Heights are from the yoke plate's upper face.

- The nut turns with a handwheel and drives a valve's stem up and down; it must not move axially itself.
- Stem: 13% chromium steel, trapezoidal 22 × 5 mm, left-hand. Thrust 11 kN in use, 17 kN on a jam.
- Thrust bearings, 40 mm bore, 50 mm ball track, at 4–17 and 25–38 mm.
- Plain 40 mm bores guide it at −10 to 3 mm and 39 to 44 mm. Both must hold grease in.
- Grease enters the housing 21 mm up and must reach the thread.
- Wheel hub: 36 mm bore, 22 mm high, underside at 45 mm, keyway 8 mm wide and 3.3 mm deep; torque 40 N·m. Two 12 mm thin nuts, M30 × 1.5, go above it.
- The stem's stop tube, 30 mm across, strikes the lower end at −11 mm.
- 600 a year, outdoors.

Phosphor bronze runs well on the chromium steel stem. The thread is 45 mm long, nine turns, so 17 kN gives 17,000/(9 × π × 19.5 × 2.5) = 12 MPa on the flanks. Above it the bore opens to 23 mm, clear of the stem.

An 8 mm collar fills the space between the bearings. At 54 mm across it reaches past their ball track. The 40 mm bearing seats are only 6 mm long; beyond them the journal drops to 39.9 mm, so the bearings slip on easily.

Two O-ring grooves face the plain bores. A 3 mm hole through the collar, 21 mm up, leads grease to the thread.

The wheel's seat is 21 mm long, 1 mm less than the hub, so the thin nuts clamp the hub itself. The keyway is 4 mm deep and leaves 2.5 mm of wall over the bore; the usual larger key for 36 mm would leave less.

The nut is turned from bar in two chuckings, then milled and drilled.

The model, in CadQuery:

```python
"""Stem nut.

The model's z counts from the nut's lower end, 11 mm below the yoke plate's upper face.
FORK_TOP, NUT_TOP and the names ending in _Z are heights above the floor that the valve stands on.
"""

import math
import cadquery as cq

PLATE_Z = 694  # underside of the yoke's top plate
STROKE = 195
GREASE_HOLE = 3
PLATE_T = 12
LEAD = 5
NUT_MINOR = 17
NUT_MAJOR = 22.5
FLANK = 15
ROOT_W = 1.8
FORK_TOP = 417
TUBE_L = 83
HOUSING_H = 44
END_FLOAT = 0.3
BASE_T = 4
O_RING_CORD = 2
O_GROOVE_D = 36.7
O_GROOVE_W = 2.7
O_LEAD_IN = 0.8
BEARING_BORE = 40
BEARING_H = 13
COLLAR_D, COLLAR_T, JOURNAL_D, SEAT_L, NUT_THREAD_L, NUT_CLEAR = 54, 8, 39.9, 6, 45, 23
HUB_BORE = 36
KEY_W = 8
KEY_H = 7
KEY_L = 18
KEY_IN_NUT = 4
LOCK_THREAD = 30
LOCK_RELIEF_D = 27.7
LOCK_RELIEF_L = 3
NUT_TOP = 800
HUB_H = 22
NUT_Z = FORK_TOP + TUBE_L + STROKE  # open, the stop tube meets the nut
HOUSING_Z = PLATE_Z + PLATE_T
COLLAR_Z = HOUSING_Z + BASE_T + BEARING_H
HOUSING_DEPTH = BASE_T + 2 * BEARING_H + COLLAR_T + END_FLOAT
O_RINGS_Z = (HOUSING_Z, HOUSING_Z + (HOUSING_DEPTH + O_LEAD_IN + HOUSING_H) / 2)
HUB_Z = HOUSING_Z + HOUSING_H + 1
KEY_Z = HUB_Z + (HUB_H - 1) / 2


def tan(degrees):
    return math.tan(math.radians(degrees))


def turned(points):
    """A solid of revolution about z, from its half section as (radius, z)."""
    return cq.Workplane("XZ").polyline(points).close().revolve(360, (0, 0, 0), (0, 1, 0))


def thread_turn(root_d, open_d):
    """One left-hand turn of the trapezoidal groove, rising from z = 0 on +x."""
    root, mouth = root_d / 2, open_d / 2
    wide = ROOT_W / 2 + abs(mouth - root) * tan(FLANK)
    path = cq.Workplane(obj=cq.Wire.makeHelix(LEAD, LEAD, root, lefthand=True))
    return (
        cq.Workplane("XZ")
        .polyline([(root, -ROOT_W / 2), (mouth, -wide), (mouth, wide), (root, ROOT_W / 2)])
        .close()
        .sweep(path, isFrenet=True)
    )


def nut_profile():
    """The stem nut's outside as (radius, z), from its lower end."""
    journal, seat, collar, hub, thread, relief = (d / 2 for d in (JOURNAL_D, BEARING_BORE, COLLAR_D, HUB_BORE - 0.04, LOCK_THREAD, LOCK_RELIEF_D))
    low, high, shoulder, neck = COLLAR_Z, COLLAR_Z + COLLAR_T, HUB_Z, HUB_Z + HUB_H - 1
    points = [(journal - 1, NUT_Z), (journal, NUT_Z + 1), (journal, low - SEAT_L - 1), (seat, low - SEAT_L), (seat, low), (collar, low),
              (collar, high), (seat, high), (seat, high + SEAT_L), (journal, high + SEAT_L + 1), (journal, shoulder), (hub, shoulder), (hub, neck),
              (relief, neck), (relief, neck + LOCK_RELIEF_L), (thread, neck + LOCK_RELIEF_L), (thread, NUT_TOP - 1.5), (thread - 1.5, NUT_TOP)]
    return [(r, z - NUT_Z) for r, z in points]


length, groove = NUT_TOP - NUT_Z, thread_turn(NUT_MAJOR, NUT_MINOR - 1)
bore = [(NUT_CLEAR / 2, length), (NUT_CLEAR / 2, NUT_THREAD_L), (NUT_MINOR / 2, NUT_THREAD_L), (NUT_MINOR / 2, 0)]
turns = [groove.val().translate(cq.Vector(0, 0, (k - 1.5) * LEAD)) for k in range(NUT_THREAD_L // LEAD + 2)]
nut = cq.Workplane(obj=turned(nut_profile() + bore).val().cut(*turns).clean())

keyway = (
    cq.Workplane("YZ", origin=(HUB_BORE / 2 - KEY_IN_NUT, 0, KEY_Z - NUT_Z))
    .slot2D(KEY_L, KEY_W, 90)
    .extrude(KEY_H)
)
o_grooves = (
    cq.Workplane("XZ")
    .pushPoints([((O_GROOVE_D + O_RING_CORD) / 2, z - NUT_Z) for z in O_RINGS_Z])
    .rect(O_RING_CORD, O_GROOVE_W)
    .revolve(360, (0, 0, 0), (0, 1, 0))
)
# leads the housing's grease to the thread
grease_hole = (
    cq.Workplane("XZ", origin=(0, 0, COLLAR_Z + COLLAR_T / 2 - NUT_Z))
    .circle(GREASE_HOLE / 2)
    .extrude(-COLLAR_D)
)

result = nut.cut(keyway).cut(o_grooves).cut(grease_hole)
```
